Everything in this 81 kg bench instrument stands on this part, and it stands on four M8 rubber mounts at x ±200, y 110 and 540 (mm from centre plane and front face). On its top are two side frames at x ±245, with M5 threads at y 60, 315 and 570; two posts at x -135, y 85 and 445, each with M5 threads 14 mm either side; and a transducer stage, 60 mm wide, from y 220 back, needing M4 threads at x ±25, y 302 and 330, and 4 mm dowels at x ±25, y 316. Water may spill from an overflow that moves over x ±60, y 117 to 227, and from a wiper at x ±58, y 63. It can be the bottle's whole 0.9 L; a 24 mm sensor must report it. The covers end level with its top, so its edge shows. A sheet bulkhead and a rear panel also stand on it, with their inner faces at y 21 and 609. The protective earth wire needs an M4 thread in the top at x 190, y 585, and cable and hose clamps need M3 threads at x 150, y 305; x 190, y 330; x 215, y 320; and x 190, y 70. 150 a year.

Frames, posts and stage all take their height from this part, so it is one ground plate of aluminium 6061-T6, 516 x 596 x 20 mm, milled and then powder coated because its edge shows. The top and all holes must be masked first: some 0.1 mm of powder would upset those heights, choke the dowel holes and threads, and insulate the earth screw from the plate.

**Spills.** A sump 10 mm deep is milled in the top. It is 132 mm wide, under the wiper and most of the overflow's path, and two 30 mm arms follow that path back beside the stage. It holds only about 270 cm² x 1 cm = 0.27 L against the bottle's 0.9 L, so a 10 mm hole drains it downward. The leak sensor screws to its floor, 50 mm from the drain. If the drain's mouth were level with that floor, a spill from the wiper could run out and leave the sensor dry. So the milling leaves a ring 3 mm high and 16 mm across standing round the hole: about 270 cm² x 0.3 cm = 0.08 L covers the floor and reaches the sensor before any drains.

**Thickness.** 20 mm leaves 10 mm under the sump. The M5 screws enter from below with their heads sunk 10 mm, so they also clamp 10 mm of metal.

**Stage.** Two dowel holes place it and four M4 threads hold it, so it goes back to the same spot after service.

**Mounts.** Four M8 holes carry 81 x 9.8 / 4 = 200 N each on average.

CAD program (build123d, mm):

```python
"""Base."""

from build123d import *

WIDTH = 538
DEPTH = 630
WALL = 4
BASE_W = 516
BASE_T = 20
BOSS_H = 15
SHEET = 2
FRAME_T = 10
FRONT, REAR = WALL + BOSS_H + SHEET, DEPTH - WALL - BOSS_H - SHEET  # inner faces of bulkhead and rear panel
FRAME_X = WIDTH / 2 - WALL - BOSS_H
MIDDLE = DEPTH / 2
FRAME_MID = FRAME_X - FRAME_T / 2
BASE_BOLTS = (60, 315, 570)
FEET = [(x, y) for x in (-200, 200) for y in (110, 540)]
SUMP_X, SUMP_Y, SUMP_DEEP, SUMP_DRAIN, LEAK_AT = (36, 66), (45, 216, 290), 10, (0, 60), (-30, 100)
DRAIN_RING = (16, 3)  # diameter and height
DOWEL_PRESS = 3.98
SADDLE_HOLES = (14, 25)
TRAVEL = {"Long": 350, "Cross": 220, "Short": 110, "Focus": 20}
BED_HOLES = {"Long": (-180, 180), "Cross": (-14, 14), "Short": (-14, 14), "Focus": (6, 34)}
SOURCE_OUT = -70
SOURCE_X = -135
SOURCE_REACH = 160
SCAN_Y = 316
BASE_EARTH = (190, 585)
BASE_TIES = {"bus": (150, 305), "feed": (190, 330), "drain": (215, 320), "coax": (190, 70)}
UP = (0, 0, 1)
DOWN = (0, 0, -1)
PITCH = {3: 0.5, 4: 0.7, 5: 0.8, 6: 1, 8: 1.25}
CLEAR = {3: 3.4, 4: 4.5, 5: 5.5}
CUT = Mode.SUBTRACT


def seats(out, points):
    """Places on a face, with z pointing out of it."""
    return [Plane(p, z_dir=out).location for p in points]


def level(z, points, out=UP):
    return seats(out, [(x, y, z) for x, y in points])


def drill(spots, d, depth):
    with Locations(*spots):
        Cylinder(d / 2, depth, align=(Align.CENTER, Align.CENTER, Align.MAX), mode=CUT)


def tap(spots, m, depth):
    """A blind thread, with its core hole three pitches deeper."""
    drill(spots, m, depth)
    drill(spots, m - PITCH[m], depth + 3 * PITCH[m])


def counterbore(spots, m, depth, head):
    drill(spots, CLEAR[m], depth)
    drill(spots, 2 * m, head)


def slab(size, radius, z, at=(0, 0), plane=Plane.XY, mode=Mode.ADD):
    """A rounded rectangle between two heights over a plane."""
    with BuildSketch(plane.offset(z[0])) as outline:
        with Locations(at):
            RectangleRounded(*size, radius)
    extrude(outline.sketch, z[1] - z[0], mode=mode)


SOURCE_BED_Y = SOURCE_OUT + SOURCE_REACH + TRAVEL["Long"] / 2
POST_BOLTS = (-14, 14)
UNDER_BASE = [(x, y) for x in (-FRAME_MID, FRAME_MID) for y in BASE_BOLTS]
UNDER_POSTS = [(SOURCE_X + x, SOURCE_BED_Y + y) for x in POST_BOLTS for y in BED_HOLES["Long"]]


def bed_holes(size, y0=0):
    return [(x, y0 + y) for x in (-SADDLE_HOLES[1], SADDLE_HOLES[1]) for y in BED_HOLES[size]]


def bed_dowels(size, y0=0):
    """Midway between the screws; here only for "Short", the transducer stage's bed."""
    return [(x, y0 + sum(BED_HOLES[size]) / 2) for x in (-SADDLE_HOLES[1], SADDLE_HOLES[1]) if size != "Long"]


with BuildPart() as p:
    slab((BASE_W, REAR - FRONT + 8), 8, (0, BASE_T), (0, MIDDLE))
    counterbore(level(0, UNDER_BASE + UNDER_POSTS, DOWN), 5, BASE_T, 10)
    drill(level(BASE_T, FEET), 8, BASE_T)
    tap(level(BASE_T, bed_holes("Short", SCAN_Y) + [BASE_EARTH]), 4, 10)
    drill(level(BASE_T, bed_dowels("Short", SCAN_Y)), DOWEL_PRESS, 6)
    with BuildSketch(Plane.XY.offset(BASE_T)) as sump:  # under the wiper and most of the overflow's path; it drains out below
        side = [(SUMP_X[1], SUMP_Y[0]), (SUMP_X[1], SUMP_Y[2]), (SUMP_X[0], SUMP_Y[2]), (SUMP_X[0], SUMP_Y[1])]
        Polygon(*side, *[(-x, y) for x, y in reversed(side)], align=None)
        fillet(sump.vertices(), 9)
    extrude(amount=-SUMP_DEEP, mode=CUT)
    with Locations(*level(BASE_T - SUMP_DEEP, [SUMP_DRAIN])):  # a spill covers the floor and wets the leak sensor before it drains
        Cylinder(DRAIN_RING[0] / 2, DRAIN_RING[1], align=(Align.CENTER, Align.CENTER, Align.MIN))
    drill(level(BASE_T, [SUMP_DRAIN]), 10, BASE_T)
    tap(level(BASE_T, BASE_TIES.values()) + level(BASE_T - SUMP_DEEP, [LEAK_AT]), 3, 6)

result = p.part
```
